The upper link of a robot's sensor arm swings on a fixed axle between two cheeks. Two axles are needed a year.

Positions along the axle are from its middle, left negative:
- Cheeks: inner faces at ±46 mm; each has a 12 mm seat 3 mm deep and a hole for an M5 screw from outside.
- Bearings: two of 12 x 24 x 6 mm, outer faces at ±36. The left one's inner ring must be stopped on its outer side.
- Left of that bearing, the axle passes through a clutch screw with a 15.5 mm bore, which turns with the arm.
- Right of the other bearing, an angle sensor's rotor of 12 mm bore is bonded on.
- Load when the clutch slips: 1,080 N on the left bearing and 120 N the opposite way on the right.

The arm must go together with the axle pushed in from the left.

Everything except the stop has to slide on from one end, so the axle is 12 mm throughout, with one collar at the left. The collar is 14.95 mm across. That gives the bearing's inner ring a shoulder of 1.5 mm and clears the turning clutch screw by 0.27 mm all round.

The highest bending is under the left bearing, 13 mm from the cheek: 913 N x 13 mm = 11.9 N m. On a 12 mm section that is 70 MPa, which 303 stainless bears easily.

The axle is 98 mm long and is turned between collet and centre. Its last 3 mm at each end are 0.05 mm under size, to enter the cheeks. Both ends have M5 threads 9 mm deep, so the screws clamp the axle and keep it from turning.

The model, in FreeCAD:

```python
"""Shoulder axle."""

import FreeCAD as App
import Part
from FreeCAD import Vector

FIT = 0.05  # play of a spigot, taken off the shaft
LEAD_IN = 0.5
THREAD_PITCH = {2.5: 0.45, 3: 0.5, 4: 0.7, 5: 0.8, 6: 1}
TAP_DRILL = {2.5: 2.05, 3: 2.5, 4: 3.3, 5: 4.2, 6: 5}
Z = Vector(0, 0, 1)
AXLE_D = 12
AXLE_COLLAR = 15
AXLE_PILOT = 3
AXLE_THREAD = 9
CHEEK_Z = 46
SHOULDER_BLOCK_Z = 36


def holes(shape, points, way, d, depth):
    """Holes into the face whose outward normal is way."""
    for point in points:
        shape = shape.cut(Part.makeCylinder(d / 2, depth, point, -way))
    return shape


def tapped(shape, points, way, m, depth):
    """Blind threads; the tap drill goes three pitches deeper."""
    shape = holes(shape, points, way, m, depth)
    return holes(shape, points, way, TAP_DRILL[m], depth + 3 * THREAD_PITCH[m])


def turned(profile):
    corners = [Vector(r, 0, z) for r, z in profile]
    section = Part.Face(Part.makePolygon(corners + corners[:1]))
    return section.revolve(Vector(0, 0, 0), Z, 360)


def axle_profile(half, collar):
    """A fixed axle between two cheeks; its collar bears on the left bearing's inner ring."""
    pilot, end = (AXLE_D - FIT) / 2, half + AXLE_PILOT
    return [(0, -end), (pilot - LEAD_IN, -end), (pilot, -end + LEAD_IN), (pilot, -half),
            ((AXLE_COLLAR - FIT) / 2, -half), ((AXLE_COLLAR - FIT) / 2, collar), (AXLE_D / 2, collar),
            (AXLE_D / 2, half - 1), (pilot, half), (pilot, end - LEAD_IN), (pilot - LEAD_IN, end), (0, end)]


SHOULDER_AXLE = axle_profile(CHEEK_Z, -SHOULDER_BLOCK_Z)
profile = SHOULDER_AXLE

axle = turned(profile)
for side in (-1, 1):
    axle = tapped(axle, [Vector(0, 0, side * profile[-1][1])], Z * side, 5, AXLE_THREAD)

result = axle
Part.show(result)
```
